- Stops a strapped-on battery of up to 200 g from sliding on a quadcopter's roof plate. Full throttle presses it down with 17 N.
- Datum: centre line, midway between rotor rows; y to the rear, in mm.
- The roof plate is flat and about 24.8 mm wide. From y = 24 it narrows to 21.6 mm at y = 33, where it ends between the rear screws. Double-sided tape holds the pad to it. Screw heads, 3.5 mm across and 1.3 mm high, stand at (±10, -47), (±9.5, -5.5) and (±8, 36). The battery must not touch them.
- The plate's windows should stay uncovered, to save weight. Triangles, given as half base, base y, apex y: 6.8, -40.4, -29.6; 6.8, -8.3, -20.4; 6.8, -3.6, 5; 6.4, 20.4, 12.2.
- Side triangles: base at x = ±8, apex at ±2.7; middle y -25 with half base 10.5, and 8.5 with 8.
- Tail window: (±6, 24.8), (±6, 31.6), (±2.5, 29.4).
- Outdoors, in sun and dust. 2,000 a year.

Grip and sunlight suggest EPDM rubber. The surface needs texture as well, so that dust has somewhere to go, and moulding forms sheet, windows and studs in one shot.

The sheet is 1.5 mm thick, which already lifts the battery above the 1.3 mm screw heads. Studs add 0.4 mm. They taper from 1.1 mm at the foot to 0.6 mm at the top, so they leave the mould easily, and stand in staggered rows. Any stud that would overlap an edge is left out, so none is cut in half.

The pad runs from y = -43.6 to 33, between the front and rear screws. Notches 5.4 mm long clear the middle pair. Its front edge is a V that follows the first triangle, and the other windows repeat the plate's. The triangles' corners have a small 0.8 mm radius and the tail window's have 1.1 and 3 mm, so little rubber hangs over the openings. The V's feet stand at x = ±8.8, in line with the slanting sides of the first triangle. With its feet at ±7.6, the V would cover a strip up to 0.7 mm wide along each side.

The part in CadQuery (millimetres):

```python
"""Battery pad."""

from math import dist
import cadquery as cq

TOP_TRIANGLES = [(6.8, -40.4, -29.6), (6.8, -8.3, -20.4), (6.8, -3.6, 5), (6.4, 20.4, 12.2)]  # half base, base, apex
TOP_SIDE_TRIANGLES = [(-25, 10.5), (8.5, 8)]  # middle, half base
SIDE_BASE_X, SIDE_APEX_X = 8, 2.7
TAIL_WINDOW = [(6, 24.8, 1.1), (6, 31.6, 1.1), (2.5, 29.4, 3)]
PAD_T, STUD_H, STUD_PITCH, STUD_FOOT, STUD_TOP = 1.5, 0.4, 2.3, 1.1, 0.6
PAD_EDGE = [(8.8, -43.6, 0.6), (11.6, -43.6, 1), (11.6, -8.2, 0.6), (7, -8.2, 2.2), (7, -2.8, 2.2), (11.6, -2.8, 0.6), (11.6, 24, 30), (10.2, 33, 1)]
PAD_R = 0.5


def both_sides(points):
    return [*points, *((-x, *rest) for x, *rest in reversed(points))]


def plate(corners):
    """A plate with a closed outline through corners (x, y, radius)."""
    body = cq.Workplane("XY").polyline([c[:2] for c in corners]).close().extrude(PAD_T)
    for x, y, r in corners:
        body = body.edges(cq.selectors.NearestToPointSelector((x, y, PAD_T / 2))).fillet(r)
    return body


def top_windows(r):
    """The roof plate's windows. The pad repeats all but the first, where its front edge has a V."""
    ends = [[(-half, base, r), (half, base, r), (0, apex, r)] for half, base, apex in TOP_TRIANGLES]
    sides = [[(side * SIDE_BASE_X, y - half, r), (side * SIDE_BASE_X, y + half, r), (side * SIDE_APEX_X, y, r)] for y, half in TOP_SIDE_TRIANGLES for side in (1, -1)]
    return [*ends, *sides, both_sides(TAIL_WINDOW)]


pad = plate([(0, TOP_TRIANGLES[0][2], PAD_R), *both_sides(PAD_EDGE)])
for window in top_windows(PAD_R * 1.6)[1:]:
    pad = pad.cut(plate(window))

body = pad.solids().val()
rim = [p.toTuple()[:2] for edge in pad.faces(">Z").edges().vals() for p in edge.positions([k / 60 for k in range(61)])]
grid = [(i * STUD_PITCH / 2, j * STUD_PITCH / 2) for i in range(-10, 11) for j in range(-38, 30) if (i + j) % 2 == 0]
whole = [p for p in grid if min(dist(p, q) for q in rim) > STUD_FOOT / 2 + 0.15 and body.isInside((*p, PAD_T / 2))]
studs = (
    cq.Workplane("XY", origin=(0, 0, PAD_T))
    .pushPoints(whole)
    .eachpoint(cq.Solid.makeCone(STUD_FOOT / 2, STUD_TOP / 2, STUD_H))
)

result = pad.union(studs)
```
